An indoor 12 kV switch has a two-part cast resin housing filled with SF6. This seal closes the joint between the two halves for the life of the switch.

- The lower half has a groove 6.6 mm wide and 3.8 mm deep. Its centreline is a rectangle of 272 × 644 mm with 84 mm corner radii.
- The upper half is flat over the groove. Sixteen M8 bolts pull the faces together until they touch.
- Gas pressure inside is 0.04 MPa gauge. The housing is evacuated once before filling, so the pressure also acts inward for a time.
- Squeeze must stay between 15 and 30%, and the groove must never be filled completely.
- The surroundings are dry gas with traces of arc products inside and room air outside. No oil reaches the joint.
- The seal can't be replaced in service.
- 2,000 are needed a year.

The groove leaves the cord's section and the way its ends meet to be settled. I take a round 5 mm cord. The closed joint presses it to 3.8 mm, a squeeze of 1.2 / 5 = 24%, inside the 15 to 30% asked for. Its section is 19.6 mm² in a groove of 6.6 × 3.8 = 25.1 mm², so it fills 78% and has room to spread sideways.

The ring is moulded endless to the groove's own path, 272 × 644 mm with 84 mm corners. A cord cut to length would need a glued joint, and that is one more place to leak in a seal nobody can replace. It also lies in the groove without being stretched round the corners.

The mould parts so that the flash lies at the cord's sides. The top and bottom, which do the sealing, stay smooth. The material is EPDM, which ages slowly; its weakness, oil, doesn't occur here.

The model, in build123d:

```python
"""Flange seal, drawn unpressed at its place in the housing.

The joint's face lies at z = 42, and the middle of the groove's rectangle at x = 0, y = 351.
"""

from build123d import *

MID_Y = 351
JOINT_H = 42
SEAL_LINE = (136, 322, 84)
SEAL_CORD = 5
SEAL_GROOVE_T = 3.8


def across(y):
    """The housing's cross-section plane at y; it faces the front."""
    return Plane.XZ.offset(-y)


def level(h, half_w, half_l, corner):
    """A level section of the housing."""
    with BuildSketch(Plane((0, MID_Y, h))) as section:
        RectangleRounded(2 * half_w, 2 * half_l, corner)
    return section.sketch.face()


h = JOINT_H - SEAL_GROOVE_T / 2
with BuildPart() as seal:
    with BuildSketch(across(MID_Y)):
        with Locations((SEAL_LINE[0], h)):
            Circle(SEAL_CORD / 2)
    sweep(path=level(h, *SEAL_LINE).outer_wire())

result = seal.part
```
